Some of a modular robot's docks have no lock of their own: a partner's lock grips their bolts. This piece is the face of such a dock. Datum: centre of the face; angles from its x axis.

- Four sprung bolts on radius 13 from −22.5°, every 90°: shank 5.94 mm, collar 6.6 mm. They slide 9 mm inward. Out, the collar stops 4.1 mm behind the face.
- Four partner bolts, 5.94 mm with pointed 0.6 mm tips, enter on radius 13 from +22.5°. They must find their way from 4 mm off.
- Sprung contacts stand in the middle, 11.6 mm across, in an opening of 14 mm.
- A circuit board lies 6.5 mm behind the face and must not be shorted.
- Four M1.6 × 8 cap screws on radius 16.2 hold it, heads below the face; their angle is open.
- The partner's face is flat and touches this one.
- A tilting load of 5 N·m, which is 192 N on the worst bolt.

Make 40 a year.

A round face with holes: turned from 6061-T6 bar and drilled from both sides. Its metal is bare, so the board must be lacquered and free of solder where the two touch.

To catch a tip from 4 mm off, the entry holes are 6 mm with a 90° bevel out to 10.4 mm; that gives 4.9 mm. The bevels reach radius 18.2, so the disc is 38 mm across with a 0.7 mm chamfer.

Its own bolts slide in 6 mm guides. Behind them, 7.2 mm pockets leave a wall of 4.1 mm, on which the collars stop. The ring of contact is 5.9 mm², so 192 N presses with 32 MPa.

The screws sit at 48°. At 45°, midway between two holes, their 3.2 mm counterbores would break into the bevels by 0.3 mm; three degrees on, 0.36 mm of face remains. Each screw takes up to 5,000 / 32.4 = 154 N, about 120 MPa.

The part in CadQuery (millimetres):

```python
"""Dock disc."""

import math
import cadquery as cq

CLEAR = {1.6: 1.8, 2: 2.2, 2.5: 2.7, 3: 3.2}  # ISO 273 fine clearance holes
DOCK_T = 6.5
DISC_D = 38  # passive dock
WELL_D = 14  # opening round the contacts
BOLT_R, BOLT_ANGLE, SOCKET_ANGLE = 13, -22.5, 22.5
GUIDE_D, BEVEL_D = 6, 10.4  # guides and sockets are reamed alike
FACE_WALL = 4.1  # left at the disc's own bolts; their collars stop on it
POCKET_D = 7.2
DISC_SCREW_R, DISC_SCREW_ANGLE, DISC_SCREW_SEAT = 16.2, 48, 3


def polar(r, angle):
    return r * math.cos(math.radians(angle)), r * math.sin(math.radians(angle))


def circle_of(r, start, count=4):
    return [polar(r, start + 360 * k / count) for k in range(count)]


BOLTS, SOCKETS = circle_of(BOLT_R, BOLT_ANGLE), circle_of(BOLT_R, SOCKET_ANGLE)
DISC_SCREWS = circle_of(DISC_SCREW_R, DISC_SCREW_ANGLE)


def dock_face(body):
    return (
        body.faces(">Z")
        .workplane(origin=(0, 0, 0))
        .hole(WELL_D)
        .pushPoints(BOLTS)
        .hole(GUIDE_D)
        .pushPoints(SOCKETS)
        .cskHole(GUIDE_D, BEVEL_D, 90)
    )


disc = (
    cq.Workplane("XY")
    .circle(DISC_D / 2)
    .extrude(-DOCK_T)
    .faces(">Z")
    .edges()
    .chamfer(0.7)
)
disc = (
    dock_face(disc)
    .pushPoints(DISC_SCREWS)
    .cboreHole(CLEAR[1.6], 3.2, DISC_SCREW_SEAT)
    .copyWorkplane(cq.Workplane("XY", origin=(0, 0, -DOCK_T)))
    .pushPoints(BOLTS)
    .circle(POCKET_D / 2)
    .cutBlind(DOCK_T - FACE_WALL)
)

result = disc
```
